We need one tail cone to close the rear of a wind tunnel model's fuselage. It goes on last, pushed forward between two side shells that end at y = 1,150 mm, and has to come off without touching the wing above.

Datum: y aft, z up from the balance axis, x from the centreline. The outline is oval. Half width, belly and crown are 93, −100, 120 at y 1,150, then 47, −66, 50 at y 1,243; it closes at y 1,272, z −20. The wing's underside lies at z 118 here; leave a 0.2 mm seam.

Each side shell has a flat inner land at x 82, in a recess from y 1,119 to its end, 58 mm high about z 10. Two M5 flush screws come inward through it at y 1,138, z −4 and 24.

At 40 m/s the air pulls on it with about 30 N.

No screw can be reached from inside once the tail is on, so the side shells' screws must find threads that the tail brings with it. I give it a lug on each side, 8 mm thick and 44 mm high, reaching 24 mm forward of the joint. The outer faces stand at x 82, on the shells' lands, and each has two M5 threads right through. Pulled back a little over 24 mm, the tail is free to drop away under the wing.

It is one piece of 6061-T6, milled on five axes: a mould makes no sense for one. The inside is hollowed from the open front. At the joint the side walls are over 18 mm thick, so each lug grows out of solid metal, and 12 mm remain at the tip. With 30 N to carry, the wall needs no further thought for strength.

The crown is trimmed to z 117.8, which leaves the seam under the wing.

CAD program (build123d, mm):

```python
"""Tail."""

import functools
import math
from typing import NamedTuple
from build123d import *

SKIN = [(-124, 0, -100, -100), (-89, 59, -132, -38), (13, 101, -152, 39), (172, 134, -159, 120), (372, 159, -159, 152), (593, 168, -156, 150),
        (815, 155, -151, 146), (1010, 129, -132, 140), (1150, 93, -100, 120), (1243, 47, -66, 50), (1272, 0, -20, -20)]
ROOM = [(-112, 0, -97, -97), (-80, 48, -127, -41), (18, 83, -148, 36), (172, 123, -155, 115), (372, 150, -155, 148), (593, 158, -152, 146),
        (815, 150, -147, 142), (1005, 121, -128, 136), (1140, 75, -98, 117), (1228, 38, -64, 54), (1260, 0, -17, -17)]
NOSE_JOINT = 0
TAIL_JOINT = 1150
LUG_LENGTH, LUG_HEIGHT, LUG_THICK = 24, 44, 8
LUGS = [(NOSE_JOINT + LUG_LENGTH / 2, 87, -58), (TAIL_JOINT - LUG_LENGTH / 2, 82, 10)]  # y, x of the land, z
SHELL_SCREW_PITCH = 28
ROOF, ROOT_SEAM = 118, 0.2  # the lowest line of the seams between wings and shells, and their width; they are waxed for a run


class Wing(NamedTuple):
    root: tuple  # x, leading edge, chord
    tip: tuple
    thickness: float
    flare: float  # x at which the root's fairing ends
    hump: float  # rise of the trailing edge to the fuselage's crown
    saddle: float  # y of the saddle and of the cable channel
    link: int  # the boom's link that it carries
    cover_screws: tuple  # first x, last x
    seam: tuple  # where its fairing meets the fuselage, seen from the side: y, z and radius of each corner


FRONT = Wing((80, 243, 242), (500, 108, 158), 0.15, 112, 19, 330, 0, (130, 402), ((243, 135, 30), (253, ROOF, 11), (340, ROOF, 200), (485.2, 129, 11)))
REAR = Wing((48, 958, 238), (802, 1345, 130), 0.14, 78, 0, 1040, 2, (95, 428), ((957.8, 131, 11), (1060, ROOF, 200), (1300, ROOF, 11)))
WINGS = (FRONT, REAR)
DOWN = (Align.CENTER, Align.CENTER, Align.MAX)


def outward(side):
    return Rot(0, 90 * side, 0)


def drill(places, diameter, depth):
    """Holes from each place down its z. A tapped hole is drawn at the thread's major diameter."""
    with Locations(*places):
        Cylinder(diameter / 2, depth, align=DOWN, mode=Mode.SUBTRACT)


@functools.cache
def fuselage_lines(rows):
    """Plan, belly and crown lines, each round at nose and tail."""
    lines = [[Vector(0, row[0], row[k]) for row in rows] for k in (1, 2, 3)]
    return [Edge.make_spline(p, [Vector(0, 0, (b - a).Z) for a, b in (p[:2], p[-2:])], parameters=list(range(len(p))), scale=False) for p in lines]


def station(rows, y):
    """Half width, belly and crown at y."""
    return [line.find_intersection_points(Axis((0, y, 0), (0, 0, 1)))[0].Z for line in fuselage_lines(tuple(rows))]


def half_oval(y, half, belly, crown):
    middle, high = (crown + belly) / 2, (crown - belly) / 2
    points = [Vector(half * math.sin(k * math.pi / 12), y, middle + high * math.cos(k * math.pi / 12)) for k in range(13)]
    oval = Edge.make_spline(points, [Vector(way * half * math.pi / 12, 0, 0) for way in (1, -1)], parameters=list(range(13)), scale=False)
    return Wire([oval, Edge.make_line(oval @ 1, oval @ 0)])


@functools.cache
def half_body(rows):
    """The left half, lofted through oval sections that close up toward the ends."""
    front, length = rows[0][0], rows[-1][0] - rows[0][0]
    stations = [front + length * (1 - math.cos(math.pi * (k + 0.25) / 32.5)) / 2 for k in range(33)]
    return Solid.make_loft([half_oval(y, *station(rows, y)) for y in stations])


def root_notch(wing):
    """The side view of the notch in which a wing lies; its root is cut to the same line."""
    corners = [corner[:2] for corner in wing.seam]
    with BuildSketch() as notch:
        Polygon((corners[0][0], 200), *corners, (corners[-1][0], 200), align=None)
        for y, z, radius in wing.seam:
            fillet(notch.vertices().sort_by_distance((y, z))[0], radius)
    return Plane.YZ * notch.sketch


def shell_between(front, rear):
    """The left wall of the fuselage between two stations, with the notches for the wings."""
    with BuildPart() as wall:
        add(half_body(tuple(SKIN)))
        add(half_body(tuple(ROOM)), mode=Mode.SUBTRACT)
        with Locations((0, (front + rear) / 2, 0)):
            Box(400, rear - front, 400, mode=Mode.INTERSECT)
        for wing in WINGS:
            extrude(Pos(0, 0, -ROOT_SEAM) * root_notch(wing), 150, both=True, mode=Mode.SUBTRACT)
    return wall.part


def land_places(side, lands, offsets=(-SHELL_SCREW_PITCH / 2, SHELL_SCREW_PITCH / 2)):
    return [Pos(side * x, y, z + dz) * outward(side) for y, x, z in lands for dz in offsets]


front = TAIL_JOINT
rear = SKIN[-1][0]
lug = LUGS[1]

y, x, z = lug
with BuildPart() as shell:
    add(shell_between(front, rear))
    with BuildSketch(Plane.XZ.offset(-y)):
        with Locations((x - LUG_THICK / 2, z)):
            RectangleRounded(LUG_THICK, LUG_HEIGHT, 2)
    extrude(amount=LUG_LENGTH / 2, both=True)
    drill(land_places(1, [lug]), 5, LUG_THICK)
    mirror(about=Plane.YZ)

result = shell.part
```
